- Drives the hollow input of a robot's waist reducer from a motor beside it.
- Datum: end face of the reducer's input. On it stand a spigot, Ø54.95 mm and 4 mm high, and six M6 threads on a 68 mm circle.
- Pinion: 24 teeth, module 2, 20° pressure angle, axis 125 mm away. Its teeth reach from 1 mm below the datum to 21 mm above.
- A fixed Ø45 mm tube passes through the middle. The room above the datum holds grease, which must not run down along it; a 45 × 55 × 4 mm shaft seal, its lip looking up, is to turn with this part.
- Room: Ø215 mm, 28 mm above the datum.
- Peak torque at the pinion is 16 N m; this part turns at about 640 rpm, both ways.
- Quantity: 40 a year.

Centre distance and module settle the teeth: 2 × 125 / 2 − 24 = 101. The tip circle is then 206 mm, which fits the room.

The blank is turned from 42CrMo4, hobbed, and induction hardened at the teeth, since it reverses all day. At the peak the tooth force is 16 / 0.024 = 670 N. On a face 20 mm wide that bends a tooth with under 40 MPa, so wear counts here, not strength.

One bore does two jobs. At 55 mm it centres on the reducer's spigot for 4 mm, and above that it holds the shaft seal, with 2 mm left over in its 10 mm length. It is ground after hardening, so that the teeth run true.

The web is 10 mm thick. A recess of Ø170 mm and 10 mm depth sinks the six M6 heads below the rim and takes out weight.

The part in build123d (millimetres):

```python
"""J1 gear."""

import math
from functools import cache, wraps
from build123d import *

GEAR_STEEL = "alloy steel 42CrMo4"
CLEARANCE = {3: 3.4, 4: 4.5, 5: 5.5, 6: 6.6, 8: 9, 10: 11, 12: 13.5, 16: 17.5}
COUNTERBORE = {4: 7.5, 5: 9.5, 6: 11, 8: 14.5, 10: 17.5}
LEAD_IN = 0.8


def ring(pcd, count, start=0, centre=(0, 0)):
    turns = [math.radians(start + 360 * k / count) for k in range(count)]
    return [(centre[0] + pcd / 2 * math.cos(a), centre[1] + pcd / 2 * math.sin(a)) for a in turns]


J1_SEAL = (45, 55, 4)
J1_MODULE = 2
J1_TEETH = (24, 101)
J1_GEAR_W = 20
J1_GEAR_SCREWS = ring(68, 6)
WAY = {"+X": Vector(1, 0, 0), "-X": Vector(-1, 0, 0), "+Y": Vector(0, 1, 0), "-Y": Vector(0, -1, 0), "+Z": Vector(0, 0, 1), "-Z": Vector(0, 0, -1)}
CENTRE = [(0, 0)]


def across(axis, at):
    return {"X": Plane.YZ.offset(at), "Y": Plane.XZ.offset(-at), "Z": Plane.XY.offset(at)}[axis]


def discs(d, at=CENTRE):
    with BuildSketch() as s:
        with Locations(*at):
            Circle(d / 2)
    return s.sketch


def pad(axis, a, b, sketch, mode=Mode.ADD):
    extrude(across(axis, min(a, b)) * sketch, amount=abs(b - a), dir=WAY["+" + axis], mode=mode)


def pocket(axis, a, b, sketch):
    pad(axis, a, b, sketch, Mode.SUBTRACT)


def cone(axis, a, da, b, db, at=CENTRE, mode=Mode.ADD):
    way = WAY["+" + axis] * (1 if b > a else -1)
    add([Solid.make_cone(da / 2, db / 2, abs(b - a), Plane(across(axis, a).from_local_coords(p), z_dir=way)) for p in at], mode=mode)


def drill(axis, a, b, d, at=CENTRE):
    pocket(axis, a, b, discs(d, at))


def clear(axis, head, far, m, at, sunk=False):
    """Clearance holes for screws whose heads lie on the side of head, with counterbores if sunk."""
    drill(axis, head, far, CLEARANCE[m], at)
    if sunk:
        drill(axis, head, head + math.copysign(m + 0.5, far - head), COUNTERBORE[m], at)


def seat(axis, face, floor, d, at=CENTRE):
    """An H7 bore for a pilot or bearing, with its lead-in."""
    drill(axis, face, floor, d, at)
    cone(axis, face, d + 2 * LEAD_IN, face + math.copysign(LEAD_IN, floor - face), d, at, Mode.SUBTRACT)


def spur(module, teeth):
    """Involute teeth of 20 degrees, one of them on +x."""
    pitch = module * teeth / 2
    base, root, tip = pitch * math.cos(math.radians(20)), pitch - 1.25 * module, pitch + module
    involute = lambda r: math.tan(a := math.acos(min(base / r, 1))) - a
    half = lambda r: (math.pi * module / 2 - 0.06 * module) / (2 * pitch) + involute(pitch) - involute(r)
    on = lambda r, a: (r * math.cos(a), r * math.sin(a))
    radii, step = (root, pitch, tip), 2 * math.pi / teeth
    edges = []
    for a in (k * step for k in range(teeth)):
        up, down = [on(r, a - half(r)) for r in radii], [on(r, a + half(r)) for r in radii[::-1]]
        edges += [Edge.make_three_point_arc(*up), Edge.make_line(up[-1], down[0]), Edge.make_three_point_arc(*down), Edge.make_line(down[-1], on(root, a + step - half(root)))]
    return Face(Wire(edges))


PIECES = {}


def listed(name, part, **facts):
    PIECES[name], part.label = facts, name
    return part


def piece(**facts):
    """Enters what a make_ function builds in the list of pieces, under the function's name."""
    def enter(make):
        folder = make.__name__[5:]
        own = facts if "bought" in facts else {"folder": folder, **facts}
        return cache(wraps(make)(lambda: listed(folder.replace("_", " ").capitalize(), make(), **own)))
    return enter


@piece(material=GEAR_STEEL, finish="steel")
def make_j1_gear():
    hub = 10
    with BuildPart() as p:
        pad("Z", 0, J1_GEAR_W, spur(J1_MODULE, J1_TEETH[1]))
        drill("Z", hub, J1_GEAR_W, 170)
        seat("Z", 0, hub, J1_SEAL[1])
        clear("Z", hub, 0, 6, J1_GEAR_SCREWS)
    return p.part


result = make_j1_gear()
```
